A lock body drops into a plastic lid from the front, and this piece keeps it there without rattle when the key is pulled out; the pull on the locked lid does not pass through it. The body is 13.6 mm in diameter, with two flats 12.6 mm apart, and has two parallel grooves in these, 11.6 mm across their floors, that run from 8.2 to 9.54 mm behind the lock's face. The lid's seat lies 8.5 mm behind that face and is 15 mm wide within a 19 mm circle. It must go on by hand from the side, 30,000 times a year.

A nut would need a thread on the body, so I use a fork of 0.38 mm stainless spring strip that slides into the grooves. It is 15 × 15 mm, to suit the seat, with a slot of 11.7 mm for the grooved part.

The fork is bowed by 7° each way from the middle. Its ends press on the lid while the middle bears on the rear side of the grooves, which pulls the body's flange down and takes up the play. A bow of 5° would only touch both: 0.66 mm of bow and 0.38 mm of strip just fill the 1.04 mm between the lid's seat and the rear side of the grooves, so there would be no force and the lock could rattle. At 7° the free clip is 1.29 mm high; the seat flattens it by 0.25 mm, and it presses with roughly 11 N. Two round nibs narrow the slot to 11 mm. They spring past the 11.6 mm flats and close behind them, so the clip can't work out sideways. The strip is blanked and then bent round a 2 mm radius, about five thicknesses.

The part in FreeCAD (millimetres):

```python
"""Lock clip.

Origin in the middle of the bend, halfway through the strip; z points to the lock's face,
which lies at z = 9.35 on the seated clip. The slot opens toward -y, and the lock's axis is at y = -1.5.
"""

from math import cos, radians, sqrt, tan
import FreeCAD as App
import Part
from FreeCAD import Vector

BODY_D = 13.6
GROOVE_FLATS = 11.6
# The slope is that of the free clip; the lid's seat flattens its bow by 0.25 mm
CLIP_W, CLIP_L, CLIP_T, CLIP_R, CLIP_SLOPE, CLIP_Y = 15, 15, 0.38, 2, 7, 1.5
CLIP_RISE = CLIP_L / 2 * tan(radians(CLIP_SLOPE))


def clip_outline():
    """A fork whose two nibs spring past the grooves of the lock body."""
    half_gap = (GROOVE_FLATS + 0.1) / 2
    shoulder = sqrt((BODY_D / 2) ** 2 - half_gap**2)

    start = Vector(-half_gap, -CLIP_Y - CLIP_L, -CLIP_R)
    left = Vector(-half_gap, -CLIP_Y + shoulder, -CLIP_R)
    top = Vector(0, -CLIP_Y + BODY_D / 2, -CLIP_R)
    right = Vector(half_gap, -CLIP_Y + shoulder, -CLIP_R)
    end = Vector(half_gap, -CLIP_Y - CLIP_L, -CLIP_R)
    gap_wire = Part.Wire(
        [
            Part.LineSegment(start, left).toShape(),
            Part.Arc(left, top, right).toShape(),
            Part.LineSegment(right, end).toShape(),
            Part.LineSegment(end, start).toShape(),
        ]
    )
    gap = Part.Face(gap_wire).extrude(Vector(0, 0, 2 * CLIP_R))

    nib = Part.makeCylinder(
        0.7, 2 * CLIP_R, Vector((GROOVE_FLATS + 0.8) / 2, -CLIP_Y - 4.4, -CLIP_R)
    )
    nibs = [nib, nib.mirror(Vector(0, 0, 0), Vector(1, 0, 0))]

    plate = Part.makeBox(
        CLIP_W, CLIP_L, 2 * CLIP_R, Vector(-CLIP_W / 2, -CLIP_L / 2, -CLIP_R)
    )
    corners = [e for e in plate.Edges if abs(e.tangentAt(e.FirstParameter).z) > 0.9]
    return plate.makeFillet(0.8, corners).cut(gap).multiFuse(nibs).removeSplitter()


def edges_at(shape, point):
    """The edges whose middle lies at the point."""
    return [e for e in shape.Edges if e.CenterOfMass.distanceToPoint(point) < 1e-5]


# Half the sheet thickness, measured upright on the slope
half_t = CLIP_T / 2 / cos(radians(CLIP_SLOPE))

profile = [
    (-CLIP_L, 2 * CLIP_RISE - half_t),
    (0, -half_t),
    (CLIP_L, 2 * CLIP_RISE - half_t),
    (CLIP_L, 2 * CLIP_RISE + half_t),
    (0, half_t),
    (-CLIP_L, 2 * CLIP_RISE + half_t),
]
points = [Vector(-CLIP_W, y, z) for y, z in profile]
sheet = Part.Face(Part.makePolygon(points + points[:1])).extrude(Vector(2 * CLIP_W, 0, 0))
sheet = sheet.makeFillet(CLIP_R, edges_at(sheet, Vector(0, 0, half_t)))
sheet = sheet.makeFillet(CLIP_R + CLIP_T, edges_at(sheet, Vector(0, 0, -half_t)))

result = sheet.common(clip_outline()).removeSplitter()
Part.show(result)
```
